The face of an indoor robot's ball-shaped head: an orange LED display shines through it, and should vanish when it is off. All sizes are from the head's centre, seen along a line that rises 22° from level.

- The head's skin has a radius of 82 mm, and the visor continues it.
- The opening is 84.4 mm high in the middle. Its upper and lower edges are arcs that close to 41.3 mm at the ears, 71 mm to each side, where flat ear rings cover its ends.
- A round camera hood of 18.8 mm radius, centred 46 mm up, cuts into the upper edge.
- A ledge of 79.4 mm radius lies behind the top edge and both ends.
- The display is an upright cylinder of 69 mm radius that ends 33 mm above the head's centre.
- People touch and bump it.
- 50 a year.

Smoked polycarbonate hides the display until it lights, and takes knocks. The face is part of a ball, so sheet formed over a ball-shaped tool gives the shape with one cheap tool. A router then cuts the outline.

The wall is 2.5 mm. With the outside at 82 mm, the inside lies at 79.5, which leaves 0.1 mm for glue on the ledge and brings the visor flush with the head. It also clears the display's upper edge by about 3 mm.

The outline is the opening less 0.2 mm all round, so the routed edge never has to be forced in. That makes it 84 mm high at its full arc and 141.6 mm wide, ending 0.2 mm short of each ear ring. A notch of 19 mm radius clears the camera hood.

The part in CadQuery (millimetres):

```python
"""Visor."""

import math
import cadquery as cq

SEAM = 0.2  # gap between each end and its ear ring
HEAD_R = 82
HEAD_WALL = 2.5
VISOR_HALF = 42
VISOR_END = 21
EAR_X = 71
HOOD_NOTCH_Y, HOOD_NOTCH_R = 46, 19  # in the visor


def ball(r):
    return cq.Workplane("YZ").sphere(r)


def visor_prism(start, end):
    """The visor seen square on, with the notch for the camera's hood; it runs from ear ring to ear ring."""
    reach = EAR_X - SEAM
    x, drop = EAR_X - 1, VISOR_HALF - VISOR_END
    radius = (x * x + drop ** 2) / (2 * drop)
    tip = VISOR_HALF - radius + math.sqrt(radius ** 2 - reach ** 2)
    outline = (
        cq.Workplane("XY", origin=(0, 0, start))
        .moveTo(-reach, tip)
        .threePointArc((0, VISOR_HALF), (reach, tip))
        .lineTo(reach, -tip)
        .threePointArc((0, -VISOR_HALF), (-reach, -tip))
        .close()
        .extrude(end - start)
    )
    notch = (
        cq.Workplane("XY", origin=(0, 0, start))
        .center(0, HOOD_NOTCH_Y)
        .circle(HOOD_NOTCH_R)
        .extrude(end - start)
    )
    return outline.cut(notch)


visor = ball(HEAD_R).cut(ball(HEAD_R - HEAD_WALL)).intersect(visor_prism(10, 100))

result = visor
```
